One plate has to close the top of a vertical slide and of the motor enclosure behind it, over the belt that joins them. Datum: middle of the slide's back; "front" and "behind" are measured from it.

- Slide profile: 102 mm wide, M4 threads at ±45.5 mm, 10 and 42.5 mm in front. The same screws also hold two manifold posts on top.
- Front cover: ends just below, 68 mm in front between ±28 mm, sloping to 59.5 mm at ±40.5 mm.
- Enclosure: 102 mm wide, 50 mm deep, M3 threads at ±46.5 mm, 5.5 and 44.5 mm behind.
- Pulleys of 16 mm diameter turn 50 mm in front and 24 mm behind; they stand 3 mm above the profile's end.
- Rear edge: a cable chain's bracket needs M3 threads 3 mm left and 21 mm right, 6 mm up.
- 200 a year.

The pulleys stand higher than the surfaces this plate rests on, so it needs a pocket. I mill it from 6061, 12 mm thick. From below, a slot 22 mm wide and 7 mm deep runs over both pulleys, with 3 mm around them and 4 mm above. A floor of 5 mm stays closed against drips.

The 12 mm also gives the chain bracket's M3 threads a firm edge, with 4.5 mm of metal above and below them. They are cut in a jig.

The outline is 102 mm wide and reaches from the enclosure's rear, 50 mm behind, to the cover's face, 68 mm in front. Its crown follows the cover's slopes a little under 1 mm inside. The four M4 holes are plain, because the posts take the screw heads. The enclosure's M3 heads are sunk flush.

The model, in build123d:

```python
"""Z top plate. Its origin is the middle of the slide's back, at the plate's underside.

y points up, z to the front, and x to the right as seen from the front. So a hole that looks BACK starts on the plate's top.
"""

from itertools import product as every
from build123d import *

RIGHT = (1, 0, 0)
LEFT = (-1, 0, 0)
BACK = (0, 1, 0)
FRONT = (0, -1, 0)
PITCH = {3: 0.5, 4: 0.7, 5: 0.8, 6: 1, 8: 1.25}  # ISO metric coarse
CLEAR = {3: 3.4, 4: 4.5, 5: 5.5, 6: 6.6, 8: 9}
HEAD_ROOM = {3: 6.5, 4: 7.5, 5: 9.5, 8: 14}
FLUSH = {3: 3.5, 4: 4.4, 5: 5.5}  # depth of a counterbore that hides the head
MODULE_W = 102
MODULE_H = 68
SHOULDER_H = 56
HALF = MODULE_W / 2
PORT_X, PORT_H = 45.5, (10, 42.5)
COVER_FLAT = 28
COVER_EDGE = 40.5
COVER_LOW = 58
CAP_R = 4
CARRIAGE_H = 73
X_CARRIAGE_L = 136
ARM_Y = 1004  # middle of the X carriage
BEAM_LEDGE = 24
Y_BACK = ARM_Y - X_CARRIAGE_L / 2 + BEAM_LEDGE
Z_X, Z_BACK, Z_LOW, Z_L, Z_TOP_T = -27, Y_BACK - CARRIAGE_H, 362, 279, 12
SCREW_Z = 50
Z_MOTOR_Z = -24
HOOD_D = 50
HOOD_PORT_X = 46.5
HOOD_PORT_Y = (5.5, 44.5)
LINK = 20
LINK_H = 20
Y_CHAIN_AT = (260, Y_BACK + 5, 500)
Y_LINKS = (17, 11, 2)
Y_TOW_SCREWS = (10, 34)
Y_TOW_DROP = 14
Z_MODULE = Location(Plane((Z_X, Z_BACK, Z_LOW), x_dir=RIGHT, z_dir=FRONT))
Y_CHAIN = Location(Plane(Y_CHAIN_AT, x_dir=LEFT, z_dir=BACK))


def both(half, middle=0):
    return middle - half, middle + half


def seats(way, x=0, y=0, z=0):
    """A place at every combination of x, y and z, on a face that looks along way."""
    return [Location(Plane(point, z_dir=way)) for point in every(*(v if isinstance(v, (list, tuple)) else [v] for v in (x, y, z)))]


def on(frames, places, lift=0):
    """The places on each of the frames, lifted along their own axes."""
    return [frame * place * Pos(0, 0, lift) for frame in (frames if isinstance(frames, list) else [frames]) for place in places]


def rod(d, low, high, places=(Location(),), mode=Mode.ADD):
    with Locations(*[place * Pos(0, 0, (low + high) / 2) for place in places]):
        Cylinder(d / 2, high - low, mode=mode)


def mirrored(points):
    """A whole outline from its right half."""
    return [*points, *[(-x, y) for x, y in reversed(points)]]


def drilled(places, d, depth):
    rod(d, -depth, 0, places, Mode.SUBTRACT)


def cleared(places, thread, depth):
    drilled(places, CLEAR[thread], depth)


def tapped(places, thread, depth, blind=True):
    drilled(places, thread, depth)
    if blind:
        drilled(places, round(thread - PITCH[thread], 1), depth + 2.5 * PITCH[thread])


def counterbored(places, thread, sink, depth):
    with Locations(*places):
        CounterBoreHole(CLEAR[thread] / 2, HEAD_ROOM[thread] / 2, sink, depth)


def chain_turns(links, rolled=0):
    """The angle at the first pin of each link, once the bend has rolled on by so many links."""
    lower, bend, upper = links
    return [180 / bend if lower + rolled <= k < lower + rolled + bend else 0 for k in range(lower + bend - 1 + upper)]


def chain_places(frame, links):
    """The place of each link, and last that of the moving end."""
    places = []
    for turn in chain_turns(links):
        places.append(frame * Rot(0, 0, turn))
        frame = places[-1] * Pos(LINK, 0)
    return [*places, frame]


def cap_plate(t, back, foot, top):
    """A plate from y = 0 to t with the outline of the module. Its crown rises from foot to top."""
    with BuildSketch(Plane.XZ) as outline:
        Polygon(*mirrored([(HALF, back), (HALF, SHOULDER_H), foot, top]), align=None)
        fillet([v for v in outline.vertices() if abs(v.X) == HALF], CAP_R)
        fillet([v for v in outline.vertices() if abs(v.X) < COVER_EDGE], 8)
    extrude(outline.sketch, amount=t, dir=BACK)


Y_PLACES = chain_places(Y_CHAIN, Y_LINKS)
Y_TOW = Pos(Y_PLACES[-1].position.X, Z_BACK + HOOD_D, Y_PLACES[-1].position.Z + LINK_H / 2) * Rot(0, 0, -90)
Y_TOW_HOLES = on(Y_TOW, seats(LEFT, 0, Y_TOW_SCREWS, -Y_TOW_DROP))
Z_TOP = Z_MODULE * Pos(0, Z_L - Z_TOP_T)

with BuildPart() as plate:
    cap_plate(Z_TOP_T, -HOOD_D, (COVER_EDGE - 1, COVER_LOW + 1.3), (COVER_FLAT - 1, MODULE_H))
    with BuildSketch(Plane.XZ):  # room for the pulleys
        with Locations((0, (SCREW_Z + Z_MOTOR_Z) / 2)):
            SlotCenterToCenter(SCREW_Z - Z_MOTOR_Z, 22, rotation=90)
    extrude(amount=-7, mode=Mode.SUBTRACT)
    cleared(seats(BACK, both(PORT_X), Z_TOP_T, PORT_H), 4, Z_TOP_T)
    counterbored(seats(BACK, both(HOOD_PORT_X), Z_TOP_T, [-y for y in HOOD_PORT_Y]), 3, FLUSH[3], Z_TOP_T)
    tapped(on(Z_TOP.inverse(), Y_TOW_HOLES), 3, 7.5)

result = plate.part
```
